Our cabinet doors lift off their hinges. Design the upright pin, of which each door has two or three.

It is fixed in a 5 mm hole through a steel leaf, 5 mm thick, on the cabinet. The door carries a steel knuckle, 30 mm long and 11 mm across, with a 6 mm bore whose edges are broken by 0.4 mm. The knuckle's lower end must turn 2 mm above the leaf without scraping it.

One door must come off within 38 mm of free height, under another.

The heaviest door is estimated at 11 kg, and one pin may carry it all: 11 × 9.81 = 108 N. A 50 N shove on an open door, against its stay, puts 50 × 423 / 68 × 517 / 430 = 374 N sideways on one pin. The cabinet is powder coated with the pins in place. Quantity: 1200 a year.

Three diameters in a row make this a lathe job. The pin is turned in S235, which welds to the leaf.

The 4.9 mm spigot is 5 mm long and fills the leaf's hole, where it is welded from below. Above it a collar, 9 mm across and 2 mm high, carries the door and holds the knuckle off the leaf. It bears on a ring from 6.8 to 9 mm, so 108 N gives 4 MPa.

The pin proper is 5.7 mm, a loose fit in the 6 mm bore, so that two or three hinges needn't line up exactly. It is masked during coating, because powder would use up that play. It stands 22 mm above the collar, which lets the door off well within the 38 mm. A 1 mm chamfer leads the knuckle on.

Halfway up, 374 N bend the pin at 374 × 11 / 18.2 = 226 MPa, near S235's yield. This and the thinner spigot are to be tested.

The model, in build123d:

```python
"""Hinge pin."""

from build123d import *

LEAF_T = 5
PIN_D = 6
PIN_L = 22
PIN_SPIGOT = 5
COLLAR_H = 2
COLLAR_D = 9
UP = (Align.CENTER, Align.CENTER, Align.MIN)


def boss(d, zs, at=((0, 0),), mode=Mode.ADD):
    with Locations(*[(x, y, min(zs)) for x, y in at]):
        Cylinder(d / 2, abs(zs[1] - zs[0]), align=UP, mode=mode)


with BuildPart() as p:
    boss(PIN_SPIGOT - 0.1, (-LEAF_T, 0))
    chamfer(p.edges().sort_by(Axis.Z)[0], 0.5)
    boss(COLLAR_D, (0, COLLAR_H))
    boss(PIN_D - 0.3, (COLLAR_H, COLLAR_H + PIN_L))
    chamfer(p.edges().sort_by(Axis.Z)[-1], 1)

result = p.part
```
